A robot joint's brake has a hardened steel ring that is squeezed between two faces and slips when overloaded. This piece is the upper face.

- It turns with a shaft of Ø22 with two flats, 20.4 mm across, and must slide along it as the faces wear.
- The steel ring below offers a ground face from Ø33 outward.
- A wave spring, Ø33 to 40, presses from above with up to 645 N, or 742 N if it comes out 15% strong.
- The brake then slips at 4.7 N m, at most 8.1, half of it on this face; friction must stay steady, dry, without seizing.
- A brake pin comes down outside radius 27.
- Up to 2 mm of height is free; the spring's seat is set once the thickness is known.
- 0 to 50 °C.
- Quantity: 3,600 a year.

Dry sliding on hardened steel calls for a different, softer metal that does not seize, so the washer is phosphor bronze. Its outline is flat and simple: laser cutting from 1.52 mm sheet gives it in one step. The burr must then come off, or the washer would ride on it instead of on its face, and the slip torque would shift as the burr wore away.

The outside is Ø40, the same as the spring's. Spring and friction face then lie right over each other, and the washer is squeezed but not bent. The pressure is 645 N over 401 mm², or 1.6 MPa, and 1.85 MPa under the strongest spring's 742 N.

The bore is Ø22.2 with two flats 20.6 mm apart. The 0.2 mm of play lets a laser-cut edge slide on the shaft. Two flats share the torque as a couple: at most 4.05 N m over their 8.2 mm length is about 490 N on each.

The part in CadQuery (millimetres):

```python
"""Large friction washer."""

import cadquery as cq

CUT_PLAY = 0.2

TAIL = 22  # both ends of the motor shaft
FLAT = 10.2  # from the axis to the flats that drive wave generator and brake
CLUTCH = (40, 32.7, 1.7, 1.52)  # across its two friction faces, across the hub's sleeve, thickness of the hub's flange and of the washer


def tail_hole(play):
    """A bore with two flats, through a piece that the shaft's tail drives."""
    flats = cq.Workplane("XY").box(2 * FLAT + play, 2 * TAIL, 2 * TAIL)
    return cq.Workplane("XY").circle((TAIL + play) / 2).extrude(TAIL, both=True).intersect(flats)


def make_friction_washer():
    washer = cq.Workplane("XY").circle(CLUTCH[0] / 2).extrude(CLUTCH[3])
    return washer.cut(tail_hole(CUT_PLAY))


result = make_friction_washer()
```
